Design the arm that carries one rotor of a racing quadcopter. One part number must serve left and right corners; 12,000 a year.

Datum: the motor axis, x outward. The motor base is 27.9 mm across and takes four M3 screws from below, on a cross of 16 mm along one diagonal (45°) and 19 mm along the other. Its shaft end and a 6 mm clip turn in the middle, reaching 2.3 mm below the base. A landing leg is held by an M3 screw at (-19, 0). The root is clamped by M3 bolts at (-90, -1.7) and (-88.9, -15.5), between a plate whose edge crosses at x = -84 and 5 mm round spacers.

Three 1.6 mm motor leads with 2.7 mm plugs must get from the top to the underside near x = -30 and be held there. Thrust is 3.1 N; a hard landing puts 18.5 N on the leg. It will hit things, so it should be cheap to replace.

A flat arm can be turned over for the other side, so I rout it from phenolic sheet. Turning it over swaps the motor's 16 and 19 mm diagonals. The four screw places are therefore slots, 3.2 mm wide with 1.5 mm between end centres, and take both.

The arm is about 113 mm long, 30 mm wide under the motor and 20 to 24 mm along the band, which curves to meet the offset bolts. An 8 mm hole clears the clip. The leads drop through a 7 mm square window at x = -30, and two long slots at x = -51 leave a web for a cable tie.

A second 7 mm window near the root leaves about 16 mm of width, the weakest place. The landing gives 18.5 x 59 = 1,090 N mm there, or 45 MPa at 3 mm thickness. At 2 mm it would be 102 MPa, about what this laminate bears.

The part in CadQuery (millimetres):

```python
"""Arm."""

import math
import cadquery as cq

ARM_T = 3
M3_CLEAR = 3.2
ROTOR_X, ROTOR_Y, ARM_HEADING = 87, 110, 60
BOLTS = [(43.5, 31.2), (56, 25.3)]
SLOT_W = 2.5
ARM_TIP, ARM_SHOULDER, ARM_BARB = 19.5, (6, 15), (-12, 14.6)
ARM_INNER = [(-8.5, 10.4), (-50, 10.3), (-94.9, 2.9)]
ARM_OUTER = [(-8.5, -9.8), (-50, -11.9), (-92.8, -21.8)]
LEG_U, ARM_WINDOW = -19, 7
ARM_WINDOWS = [(-29.7, -0.4, 0), (-74.6, -5.6, 12)]
ARM_SLOTS = (-51, -1.8, 7.5)
ARM_SLOT_L = 20
ARM_SLOT_PITCH = 9.7
MOTOR_CROSS, MOTOR_CENTRE_D = (16, 19), 8  # the usual motor base pattern: 4 x M3 on a 16 x 19 cross


def cos(degrees):
    return math.cos(math.radians(degrees))


def sin(degrees):
    return math.sin(math.radians(degrees))


def both(points):
    """The points and their mirror images across the centre line."""
    return [(x, side * y) for x, y in points for side in (1, -1)]


ARM_BOLTS = [((x - ROTOR_X) * cos(ARM_HEADING) + (y - ROTOR_Y) * sin(ARM_HEADING), (y - ROTOR_Y) * cos(ARM_HEADING) - (x - ROTOR_X) * sin(ARM_HEADING)) for x, y in BOLTS]

(shoulder_u, shoulder_v), (barb_u, barb_v) = ARM_SHOULDER, ARM_BARB
arm = (
    cq.Workplane("XY")
    .moveTo(*ARM_OUTER[0])
    .lineTo(barb_u, -barb_v)
    .lineTo(shoulder_u, -shoulder_v)
    .lineTo(ARM_TIP, 0)
    .lineTo(shoulder_u, shoulder_v)
    .lineTo(barb_u, barb_v)
    .lineTo(*ARM_INNER[0])
    .threePointArc(ARM_INNER[1], ARM_INNER[2])
    .lineTo(*ARM_OUTER[-1])
    .threePointArc(ARM_OUTER[1], ARM_OUTER[0])
    .close()
    .extrude(ARM_T)
)
for corner, radius in [((ARM_TIP, 0), 4), (ARM_INNER[0], 1), (ARM_OUTER[0], 1), (ARM_INNER[-1], 2), (ARM_OUTER[-1], 2),
                       *[(p, 0.3) for p in both([ARM_BARB])], *[(p, 1) for p in both([ARM_SHOULDER])]]:
    arm = arm.edges(cq.selectors.NearestToPointSelector((*corner, ARM_T / 2))).fillet(radius)

window = cq.Workplane("XY").rect(ARM_WINDOW, ARM_WINDOW).extrude(ARM_T).edges("|Z").fillet(1)
for u, v, turn in ARM_WINDOWS:
    arm = arm.cut(window.rotate((0, 0, 0), (0, 0, 1), turn).translate((u, v, 0)))

slots = (
    cq.Workplane("XY")
    .rarray(1, ARM_SLOT_PITCH, 1, 2)
    .slot2D(ARM_SLOT_L, SLOT_W)
    .extrude(ARM_T)
    .rotate((0, 0, 0), (0, 0, 1), ARM_SLOTS[2])
    .translate((*ARM_SLOTS[:2], 0))
)
motor_slots = (  # slots take the motor with the arm either way up
    cq.Workplane("XY")
    .polarArray(sum(MOTOR_CROSS) / 4, 45, 360, 4)
    .slot2D((MOTOR_CROSS[1] - MOTOR_CROSS[0]) / 2 + M3_CLEAR, M3_CLEAR)
    .extrude(ARM_T)
)
motor_centre = cq.Workplane("XY").circle(MOTOR_CENTRE_D / 2).extrude(ARM_T)
bolt_holes = cq.Workplane("XY").pushPoints([(LEG_U, 0), *ARM_BOLTS]).circle(M3_CLEAR / 2).extrude(ARM_T)

result = arm.cut(slots).cut(motor_slots).cut(motor_centre).cut(bolt_holes)
```
